Some customers will add guards over the cylinders of their scrap grab. We want the fixing points built in, two per cylinder, so 420 a year.

Each sits in a 30 mm steel ear that already has a 45 mm hole for it. The guard's fixing needs a clear hole of 28 mm, square to the ear. The inner face of the ear looks onto the moving cylinder, so nothing may stand out there. On the outer face there is free room to a diameter of 80 mm and a height of 30 mm.

The guard carries no working load, but scrap knocks against it, so the hole should bear on more length than the ear alone gives. Grabs live outdoors, and many will never have a guard fitted.

The knocks try to rock the fixing in its hole, so length matters more than strength. The boss is 46 mm long: 30 mm lies in the ear and 16 mm stands out on the free side.

It is turned from S355 tube and welded in. The 44 mm spigot leaves 0.5 mm all round in the ear's hole. It is as long as the ear is thick, so it ends flush on the cylinder's side. A 58 mm shoulder rests on the outer face, sets the depth without a jig and gives the weld a corner to run in.

The wall is 8 mm at the spigot and 15 mm at the shoulder. The 28 mm bore is finished on the lathe and left as it is after welding, since a guard's fixing needs no line boring. Small chamfers ease the spigot and the fixing into their holes.

CAD program (OpenSCAD, mm):

```openscad
// Guard boss.

$fn = 96;

EAR_T = 30;
GUARD_BORE = 28;
GUARD_SPIGOT = 44;
GUARD_D = 58;
GUARD_H = 16;

function boss_profile(spigot, spigot_l, outside, length) = [
    [spigot / 2 - 1, 0],
    [spigot / 2, 1],
    [spigot / 2, spigot_l],
    [outside / 2, spigot_l],
    [outside / 2, length - 2],
    [outside / 2 - 2, length]
];

// A turned piece's outline (radius, z), revolved about Z.
module boss(bore, spigot, spigot_l, outside, length) {
    rotate_extrude()
        polygon(concat(
            boss_profile(spigot, spigot_l, outside, length),
            [
                [bore / 2 + 1, length],
                [bore / 2, length - 1],
                [bore / 2, 1],
                [bore / 2 + 1, 0]
            ]
        ));
}

boss(GUARD_BORE, GUARD_SPIGOT, EAR_T, GUARD_D, EAR_T + GUARD_H);
```
